- Ties one end of an open timing belt to a carriage, and lets the belt be tightened.
- Datum: the belt's back, on its centreline; x away from the carriage.
- The belt is 15 mm wide. A toothed jaw below it has two M3 threads, 10 mm either side of the centreline and 6 mm deep.
- The carriage's end face lies 2 mm away, behind a pack of shims. It has M3 threads 8.5 mm deep, 17.5 mm either side and 4.5 mm above the datum.
- A plate hangs 9.2 mm above the datum. The carriage is 44 mm wide.
- 8 mm bumpers meet the outer face at the end of travel.
- Peak drive force 167 N, besides the belt's tension.

Two jobs cross in one small block: screws from above squeeze the belt, screws along it pull the block toward the carriage. Thinner shims let it come closer and tighten the belt.

The plate above leaves 9.2 mm, so the block is 9 mm high. It is 44 mm wide, like the carriage, and 16 mm long, which gives the jaw room for several teeth.

All heads are sunk. The jaw screws' counterbores are 4 mm deep, to stay clear of the plate. The tension screws' are 3.3 mm deep, so the bumpers meet metal and not screw heads. Between a jaw screw's counterbore and the tension hole beside it, nearly 3 mm of wall remains.

The peak force is shared by two M3 screws: 84 N on 5.0 mm² each adds 17 MPa. 6061-T6 is plenty. The block is squared and drilled from the top, then stood on edge for the tension holes, and anodised.

CAD program (build123d, mm):

```python
"""Belt anchor."""

import math
from collections import namedtuple
from functools import cache
from build123d import *

DOWN = (0, 0, -1)
LEFT = (-1, 0, 0)
CUT = Mode.SUBTRACT
PITCH = {2.5: 0.45, 3: 0.5, 4: 0.7, 5: 0.8, 6: 1, 8: 1.25}
CLEARANCE = {2.5: 2.9, 3: 3.4, 4: 4.5, 5: 5.5, 6: 6.6}
COUNTERBORE = {3: 6, 4: 7.5, 5: 9.5}
Holes = namedtuple("Holes", "note at along d depth blind tap ream cbore seat csk", defaults=(False, False, False, 0, 0, 0))


def cleared(note, m, at, along, depth, seat=0):
    """Clearance holes for cap screws, whose heads are sunk by seat."""
    return Holes(note, at, along, CLEARANCE[m], depth, cbore=COUNTERBORE[m] if seat else 0, seat=seat)


def core(h):
    """Diameter and depth of the drilled hole under a thread or a reamed seat."""
    if h.tap:
        return round(h.d - PITCH[h.d], 2), h.depth + 3 * PITCH[h.d] * h.blind
    return (round(h.d - 0.2, 1), h.depth + 0.6 * h.blind) if h.ream else (h.d, h.depth)


def grid(xs, ys, zs):
    return [(x, y, z) for x in xs for y in ys for z in zs]


def pair(half, middle=0):
    return middle - half, middle + half


BUMPER_Y = 17.5
CARRIAGE_W = 44
ANCHOR_L = 16
ANCHOR_H = 9
JAW_SCREWS = 10
ANCHOR_HOLES = {
    "jaw": cleared("jaw screws", 3, grid((0,), pair(JAW_SCREWS), (ANCHOR_H,)), DOWN, ANCHOR_H, 4),
    "tension": cleared("tension screws", 3, grid((ANCHOR_L / 2,), pair(BUMPER_Y), (ANCHOR_H / 2,)), LEFT, ANCHOR_L, 3.3)}


def block(xs, ys, zs, mode=Mode.ADD, on=Plane.XY):
    with Locations(on.location * Pos(sum(xs) / 2, sum(ys) / 2, sum(zs) / 2)):
        Box(abs(xs[1] - xs[0]), abs(ys[1] - ys[0]), abs(zs[1] - zs[0]), mode=mode)


def outline(corners):
    """A sketch through corners (x, y), or (x, y, radius) where one is rounded."""
    area = sum(a[0] * b[1] - b[0] * a[1] for a, b in zip(corners, [*corners[1:], corners[0]]))
    with BuildSketch() as shape:
        Polygon(*[c[:2] for c in corners][:: 1 if area > 0 else -1], align=None)
        for c in corners:
            if len(c) > 2 and c[2]:
                fillet(shape.vertices().sort_by_distance((c[0], c[1], 0))[0], c[2])
    return shape.sketch


def turned(profile, mode=Mode.ADD, on=Plane.XY):
    """Revolves corners (radius, z)."""
    revolve(on.location * (Plane.XZ * outline(profile)), Axis(on.origin, on.z_dir), mode=mode)


def mouths(h, depth=0):
    """A place at each hole, z pointing out of it."""
    return [Plane(Vector(p) + Vector(h.along) * depth, z_dir=-Vector(h.along)).location for p in h.at]


def drill(*holes):
    for h in holes:
        d, depth = core(h)
        profile = [(h.cbore / 2, 0), (h.cbore / 2, -h.seat), (h.d / 2, -h.seat)] if h.cbore else [(h.csk / 2, 0), (h.d / 2, (h.d - h.csk) / 2)] if h.csk else [(h.d / 2, 0)]
        profile += [(h.d / 2, -h.depth)] + ([(d / 2, -h.depth), (d / 2, -depth)] if depth > h.depth else [])
        with BuildPart() as tool:
            turned([(0, 0), *profile, (0, -depth - h.blind * d / 2 * math.tan(math.radians(20)))])
        with Locations(*mouths(h)):
            add(tool.part, mode=CUT)


@cache
def make_belt_anchor():
    with BuildPart() as anchor:
        block(pair(ANCHOR_L / 2), pair(CARRIAGE_W / 2), (0, ANCHOR_H))
        drill(*ANCHOR_HOLES.values())
    return anchor.part


result = make_belt_anchor()
```
